In a telescopic trailer jack this is the fixed upper member, gripped by standard clamps for 48 mm round tube. A 42 mm leg slides and turns inside it over 230 mm of travel; wound in, the leg's top stops 19 mm below this piece's upper end, where a cap is welded on. Two fork arms stand on opposite sides of the leg, each 11 mm wide with its weld. In the last 28 mm of winding in they must lock into the lower end, so that the wheel can't swivel on the road. The trailing wheel bends the jack with 195 Nm. Road salt reaches every surface, and the volume is 60,000 a year.

The clamps fix the outside at 48 mm. With a 2.5 mm wall the bore is 43 mm, which gives the 42 mm leg 1 mm of play, and 195 Nm makes 195,000 / 3,865 = 50 MPa in the full section. I use S355 tube that welds well to the cap.

The length is the travel of 230 mm, 109 mm of leg left inside when fully out, and the 19 mm at the top: 358 mm.

Two opposite slots in the lower edge take the fork arms, with the wheel either way round. They are 29 mm deep and narrow from 15 mm at the mouth to 13 mm, so the arms find their way in and end with about 1 mm a side. Their ends are round, which spares the tube sharp corners. The tube is sawn, milled and deburred, and zinc plated after the cap is welded on. The plating hardly reaches the middle of so long and narrow a bore, which would rust there in road salt, so the bore must be greased all over before the leg goes in.

The part in CadQuery (millimetres):

```python
"""Outer tube. Its two opposite slots lock the fork for the road, with the wheel either way round."""

import cadquery as cq

TUBE_D = 48
TUBE_L = 358
TUBE_WALL = 2.5
SLOT_DEPTH, SLOT_MOUTH, SLOT_END = 29, 15, 13

slot_shoulder = SLOT_DEPTH - SLOT_END / 2
slots = (
    cq.Workplane("XZ")
    .moveTo(-SLOT_MOUTH / 2, 0)
    .lineTo(SLOT_MOUTH / 2, 0)
    .lineTo(SLOT_END / 2, slot_shoulder)
    .threePointArc((0, SLOT_DEPTH), (-SLOT_END / 2, slot_shoulder))
    .close()
    .extrude(TUBE_D, both=True)
)

tube = (
    cq.Workplane("XY")
    .circle(TUBE_D / 2)
    .circle(TUBE_D / 2 - TUBE_WALL)
    .extrude(TUBE_L)
    .cut(slots)
)

result = tube
```
